A cage of hoops shapes the foam belly of a show figure. This part ties the two sides of one hoop to the frame, so that a visitor's 100 N push on the flank doesn't shift it. The hoop is 6 mm rod with a centreline radius of 272 mm, and it also hangs from a spine at its top. Taking the hoop's centre as datum, two lengthwise rails have their undersides 30 mm below it and their outer faces 88 mm to either side. Sixty a year; the inside of the belly may be damp.

The simplest tie is one straight rod that passes under both rails and reaches the hoop on each side. In 6 mm round bar its axis lies 33 mm below the hoop's centre, where the hoop's half width is √(272² − 33²) = 270 mm. A length of 544 mm therefore runs 2 mm past the hoop's centreline at each end, enough for a tack weld.

The push acts along the rod. Its free length from rail to hoop is 182 mm, and as a pin-ended strut that would buckle at about 4,000 N, so 100 N is no concern. The rod crosses beside the hoop, not in its plane, so the ends stay square and need no shaping. S235 bar is sawn, welded at four places and primed.

The model, in CadQuery:

```python
"""Belly stay, drawn upright along z with the origin at one end; in place it lies level, its axis 33 mm below the hoop's centre."""

import cadquery as cq

ROD = 6
UPRIGHT_YS = (-10, 250)
HOOPS = [(-255, 245), (-170, 262), (-90, 272), (UPRIGHT_YS[0], 272), (UPRIGHT_YS[1], 272), (400, 228), (520, 168)]  # y, radius
d = ROD
length = 2 * HOOPS[3][1]

result = cq.Workplane("XY").circle(d / 2).extrude(length)
```
